Needed: 1,800 a year of a small piece that keeps a trolley wheel from rubbing on its trolley. It sits on a fixed 12 mm axle between the trolley's head and the wheel's ball bearing.

Measured along the axle from the trolley's middle:
- the head's face is at 12 mm, the bearing's face at 17 mm;
- the bearing's inner ring stands still and measures 18.4 mm outside; everything beyond it turns;
- the wheel has an inner lip with a 28 mm bore, which turns around this piece from 13 to 17 mm.

Side pushes reach 50 N. The hall is dry.

The piece must touch the still inner ring and nothing that turns. An outside diameter of 17 mm stays inside the ring's 18.4 mm and leaves 5.5 mm to the wheel's lip. The 12.2 mm bore slips over the axle.

The length of 5 mm fills the gap from head to bearing and holds the wheel 1 mm off the head. Its faces have to be square, or the bearing would sit askew, so it is turned and parted from bar. Free-cutting steel suits that, since the load is trivial: 50 N on 110 mm² is 0.5 MPa. Zinc plating keeps rust off.

The model, in CadQuery:

```python
"""Wheel spacer.

Z runs outward along the axle; Z = 0 is the head's face, 12 mm from the trolley's middle.
"""

import cadquery as cq

HEAD_W = 24
WHEEL_Y = 13
WHEEL_LIP = 4
BEARING_Y = WHEEL_Y + WHEEL_LIP


def round_stock(d, bore, length):
    """Bar, tube or ring along Z."""
    stock = cq.Workplane("XY").circle(d / 2)
    if bore:
        stock = stock.circle(bore / 2)
    return stock.extrude(length)


WHEEL_SPACER = (17, 12.2, BEARING_Y - HEAD_W / 2)

result = round_stock(*WHEEL_SPACER)
```
